Please design the diagonal bar that stops a hanging handling unit from creeping round its tooling bar. It also carries the unit's valve block and junction box. Measure along it from the lower fixing on the stop plate, upwards positive.

- Stop plate, against the front face: M6 threads at 0 and 52 mm.
- Stud block, on the back: 19 mm wide, M5 threads at 175, 193 and 211, its end at 230. Its 8 mm stud sticks out 48 mm further, into an eye.
- Valve block, on the back, 24 mm wide: M4 screws at −290 and −213.
- Junction box, on the back, 24 mm wide: M4 screws at −146 and −36.
- Cable clips, M4: −303 on the front, −20 on the back.

In running, the eye pushes the stud front to back with up to 150 N, 254 mm up. Indoors, oil mist. Twelve a year.

Everything lies on two parallel faces, so a flat bar does it: 540 × 25 × 8 mm, laser-cut and then drilled in a jig. The 25 mm width just covers the 24 mm blocks, and the length runs from 7 mm beyond the lowest clip to the end of the stud block.

The load bends it the weak way. At the upper M6 hole the moment is 150 N × 202 mm = 30 N·m. The countersink leaves a section modulus of about 160 mm³ there, which gives 190 MPa. That is why it is S355 rather than ordinary mild steel.

The 8 mm thickness also gives the M4 screws a full thread in the bar itself, so blocks and clips need no nuts. The M6 holes are countersunk from the back and the M5 ones from the front, as their threads lie on opposite sides. The corners are cut 3 mm. It is blackened.

The model, in FreeCAD:

```python
"""Stay. Origin at its foot, on its back; z points to the front."""

import FreeCAD as App
import Part
from FreeCAD import Vector

UP = Vector(0, 0, 1)
DOWN = Vector(0, 0, -1)
CLEARANCE = {4: 4.5, 5: 5.5, 6: 6.6}
STAY_L = 540
STAY_W = 25
STAY_T = 8
STAY_SCREWS = (310, 362)
STAY_CLIP_AT = 7
VALVE_SCREWS, JUNCTION_SCREWS, LOOM_CLIP_AT = (20, 97), (164, 274), 290
STUD_SCREWS = (19, 37, 55)  # from the stay's upper end


def drilled(d, depth, way, spot):
    """A hole at spot of a face that looks along way."""
    return Part.makeCylinder(d / 2, depth, spot, way * -1)


def countersunk(m, depth, way, spot):
    """For ISO 10642."""
    sink = (2.24 * m - CLEARANCE[m]) / 2
    head = Part.makeCone(2.24 * m / 2, CLEARANCE[m] / 2, sink, spot, way * -1)
    return head.fuse(drilled(CLEARANCE[m], depth - sink, way, spot - way * sink))


c = 3
y = STAY_W / 2
outline = [
    Vector(c, -y, 0),
    Vector(STAY_L - c, -y, 0),
    Vector(STAY_L, -y + c, 0),
    Vector(STAY_L, y - c, 0),
    Vector(STAY_L - c, y, 0),
    Vector(c, y, 0),
    Vector(0, y - c, 0),
    Vector(0, -y + c, 0),
]
face = Part.Face(Part.makePolygon(outline + outline[:1]))
stay = face.extrude(Vector(0, 0, STAY_T))

holes = [countersunk(5, STAY_T, UP, Vector(STAY_L - x, 0, STAY_T)) for x in STUD_SCREWS]
holes += [countersunk(6, STAY_T, DOWN, Vector(x, 0, 0)) for x in STAY_SCREWS]
holes += [drilled(4, STAY_T, UP, Vector(x, 0, STAY_T)) for x in (STAY_CLIP_AT, *VALVE_SCREWS, *JUNCTION_SCREWS, LOOM_CLIP_AT)]

result = stay.cut(holes).removeSplitter()
Part.show(result)
```
